- Closes the gap between a machine's side wall and its work bay, so that tools and fingers can't drop in. One on each side, 300 a year.
- Datum: the inner face of the side wall (x = 0, toward the bay) and the part's underside (z = 0).
- The side wall is 1.5 mm painted steel sheet, and the part hangs from it alone.
- On one side a sill begins at x = 64.5. On the other, the top edge of an upright plate lies at x = 60.5 to 62.5, 0.5 mm below the part.
- The gap is to be closed over at least 150 mm of depth.
- A resting hand puts up to 50 N on the bay's edge.

The part hangs from a thin wall on one side only, so it needs a flange to weld on and a stiff free edge. I fold a channel from 1.5 mm DC01, the same kind of sheet as the wall, so that it spot-welds well and takes the same paint.

It is 63.5 mm wide, which leaves 1 mm to the sill, and 153 long. The outer flange stands 15.5 mm high against the wall. The one at the bay is 25.5 high: it stiffens the free edge and keeps small tools from rolling off.

With 50 N on that edge the floor bends like a bracket 62 mm long: 3.1 N·m over 153 × 1.5² / 6 = 57 mm³ gives 54 MPa, well inside what DC01 bears.

Front and rear ends are alike, so the same piece, turned round, fits the other wall.

The model, in CadQuery:

```python
"""Side ledge. Here x is measured from the machine's middle: the wall's inner face is at x = 561.5, and the bay lies toward smaller x. The underside is at z = 0."""

import cadquery as cq

HOOD_HALF = 563
HOOD_T = 1.5
WALL_X = HOOD_HALF - HOOD_T
LEDGE_X, LEDGE_Y = 498, (72, 225)

inner = HOOD_T
outer = inner + HOOD_T

result = (
    cq.Workplane("XZ")
    .moveTo(LEDGE_X, HOOD_T + 24)
    .lineTo(LEDGE_X, outer)
    .tangentArcPoint((outer, -outer))
    .lineTo(WALL_X - outer, 0)
    .tangentArcPoint((outer, outer))
    .lineTo(WALL_X, HOOD_T + 14)
    .lineTo(WALL_X - HOOD_T, HOOD_T + 14)
    .lineTo(WALL_X - HOOD_T, outer)
    .tangentArcPoint((-inner, -inner))
    .lineTo(LEDGE_X + outer, HOOD_T)
    .tangentArcPoint((-inner, inner))
    .lineTo(LEDGE_X + HOOD_T, HOOD_T + 24)
    .close()
    .extrude((LEDGE_Y[1] - LEDGE_Y[0]) / 2, both=True)
)
```
